The controls of a 120 V machine sit on this panel, which drops into a recess 40 by 97.5 mm at its floor, with corners of 2.5 mm radius, under a fixed tab at the top edge that leaves 1.8 mm. From the recess's centre, y up, it takes a 2.9 mm screw at (0, −45.25), a snap-in rocker switch with a 30.2 × 22.2 mm cut-out at (0, −26.25), and a potentiometer at (0, 10.25) with an M7 bush and a locating tongue 7.8 mm to its right. The 22 mm knob turns through 300 degrees, and users must be able to read and repeat a setting. The panel must stay flat under a thumb and take an earth connection; 4,000 a year.

Beside the switch only 4.7 mm of panel is left, so I use metal: 5052 aluminium sheet, 1.5 mm thick. It slips under the tab with 0.3 mm to spare, and an earth stud can be welded to its back.

At 39.6 by 97.1 mm it has 0.2 mm of play all round. One screw below and the tab above hold it, so it tips in without a second screw. The holes are 7.3 mm for the bush and 3 mm for the tongue, which stops the potentiometer from turning with the knob.

Eleven ticks over 300 degrees mark the speed. They run from 12.5 to 16.5 mm radius, just outside the knob's skirt, and are engraved 0.3 mm deep, so they don't wear off as print would. Laser cutting makes outline and holes without a press tool. The plate is left bare, since anodising would coat the stud and insulate it.

The model, in CadQuery:

```python
"""Faceplate. From the middle of its back."""

import cadquery as cq

BOX_Y = 150.25
PLATE_W = 39.6
PLATE_H = 97.1
PLATE_T = 1.5
KNOB_Y, ROCKER_Y, PLATE_SCREW_Y = 160.5, 124, 105
ROCKER_CUT, DIAL_R, DIAL_TICKS, DIAL_SWEEP = (30.2, 22.2), 16.5, 11, 300

plate = (
    cq.Workplane("XY")
    .box(PLATE_W, PLATE_H, PLATE_T, centered=(True, True, False))
    .edges("|Z")
    .fillet(2.5)
    .faces(">Z")
    .workplane(origin=(0, 0, 0))
    .moveTo(0, ROCKER_Y - BOX_Y)
    .rect(*ROCKER_CUT)
    .cutThruAll()
)
for x, y, d in ((0, PLATE_SCREW_Y, 3.2), (0, KNOB_Y, 7.3), (7.8, KNOB_Y, 3)):
    plate = plate.pushPoints([(x, y - BOX_Y)]).hole(d)

# The speed dial's ticks, around the knob's axis.
dial_lines = (
    cq.Workplane("XY", origin=(0, KNOB_Y - BOX_Y, PLATE_T))
    .polarArray(DIAL_R - 2, 90 - DIAL_SWEEP / 2, DIAL_SWEEP, DIAL_TICKS)
    .rect(4, 0.3)
    .extrude(-0.3)
)

result = plate.cut(dial_lines)
```
